- Needed: 200 a year, one per tablet counting cell. It turns a small upright shaft when a carriage slides past, and so sets the width of the pills' lane.
- Datum: shaft axis and the lid's top face.
- Shaft: 4.96 mm, ending 6 mm above the lid, with a 2 mm cross hole 3.5 mm above the lid. It stands in a bush whose flange is 1 mm high.
- Carriage: its underside is 6.5 mm above the lid. A 4 mm pin hangs from it to 1.5 mm above the lid and runs on a straight line 51.5 mm from the shaft, from 18.2 mm on one side of the shaft to 14.8 mm on the other.
- Room: upright plates stand 26 mm and 30 mm to those two sides, from 32 mm outward.
- Force at the pin: 40 N at most, along its straight line.
- Dry, some pill dust.

The pin runs straight while the lever swings, so its distance from the shaft varies from 51.5 to √(51.5² + 18.2²) = 54.6 mm. A slot 4.1 mm wide lets it slide, with at least 0.5 mm to spare at each end.

Between bush and carriage there is 5.5 mm. A 5 mm plate uses it and leaves 0.5 mm free above. The outline tapers from 13 mm round the shaft to 11 mm round the slot, and at the end of the swing it stays about 2 mm clear of the nearer plate.

A 2 mm cross hole at mid-thickness takes a pin through the shaft, so the lever can't slip. At the end of the swing the slot stands aslant to the pin's line, so the 40 N press on its side with 40 x 54.6 / 51.5 = 42.4 N. At the section weakened by bore and cross hole, 42.4 N x 54.6 mm gives about 2,320 / 80 = 29 MPa, little for aluminium 6061. The outline is laser cut; bore and slot are milled in one set-up to keep their distance true. Anodising protects the slot from wear.

The model, in build123d:

```python
"""Lane lever. The origin is on the shaft's axis in the lever's underside, 1 mm above the lid's top face; x points to the slot."""

import functools
import math
from build123d import *

Y = Vector(0, 1, 0)
Z = Vector(0, 0, 1)
NEAR, FAR = -1, 1
SIDES = (NEAR, FAR)
CUT = Mode.SUBTRACT
LEAD_IN = 0.4  # of bores that take a pin, shaft or bush
DISC_X = 122
DRUM_D = 176
DRUM_BORE = 152
DRUM_MID_R = (DRUM_D + DRUM_BORE) / 4
PIVOT_ANGLE = 227
LANE_SHAFT_D = 5
CROSS_PIN_D = 2
LEVER_T, LEVER_HUB_D, LEVER_END_D = 5, 13, 11
LANE_PIN_D = 4
LANE_PIN_Y = -8.5
LEVER_SLOT = 3.5


def polar(r, angle, x=0, y=0):
    return x + r * math.cos(math.radians(angle)), y + r * math.sin(math.radians(angle))


def facing(point, way, x_dir=None):
    return Plane(origin=point, x_dir=x_dir, z_dir=way).location


PIVOT = polar(DRUM_MID_R, PIVOT_ANGLE, DISC_X)
LEVER_L = LANE_PIN_Y - PIVOT[1]


def outline(*points, plane=Plane.XY):
    """A polygon; a third number rounds that corner."""
    with BuildSketch() as sketch:
        Polygon(*[p[:2] for p in points], align=None)
        for x, y, r in (p for p in points if len(p) > 2):
            fillet(sketch.vertices().sort_by_distance((x, y, 0))[0], r)
    return plane * sketch.sketch


def turned(*points):
    """The half section of a round piece, as radius and height."""
    return outline(*points, plane=Plane.XZ)


@functools.cache
def bit(*points):
    return Solid.revolve(turned(*points).face(), 360, Axis.Z)


def sink(frame, places, tool):
    add([frame.location.inverse() * place * tool for place in places], mode=CUT)


def seat(d, depth, *places, point=0):
    """Bores with a lead-in, from each place along its -z; point is the depth of a drill's cone."""
    r = d / 2
    sink(Plane.XY, [p if isinstance(p, Location) else Pos(p) for p in places], bit((0, 0), (r + LEAD_IN, 0), (r, -LEAD_IN), (r, -depth), (0, -depth - point)))


def teardrop(big, small, length):
    lean = math.degrees(math.asin((big - small) / 2 / length))
    with BuildSketch() as drop:
        with BuildLine():
            tips, roots = [polar(small / 2, s * (90 - lean), length) for s in SIDES], [polar(big / 2, s * (90 - lean)) for s in SIDES]
            Line(roots[0], tips[0])
            ThreePointArc(tips[0], (length + small / 2, 0), tips[1])
            Line(tips[1], roots[1])
            ThreePointArc(roots[1], (-big / 2, 0), roots[0])
        make_face()
    return drop.sketch


def cross_hole(z):
    with Locations(facing((0, 0, z), Y)):
        Cylinder(CROSS_PIN_D / 2, 30, mode=CUT)


with BuildPart() as lever:
    extrude(teardrop(LEVER_HUB_D, LEVER_END_D, LEVER_L + LEVER_SLOT), LEVER_T, Z)
    seat(LANE_SHAFT_D, LEVER_T, facing((0, 0, 0), -Z))
    with BuildSketch():
        with Locations((LEVER_L + LEVER_SLOT / 2, 0)):
            SlotCenterToCenter(LEVER_SLOT + 1, LANE_PIN_D + 0.1)
    extrude(amount=LEVER_T, mode=CUT)
    cross_hole(LEVER_T / 2)

result = lever.part
```
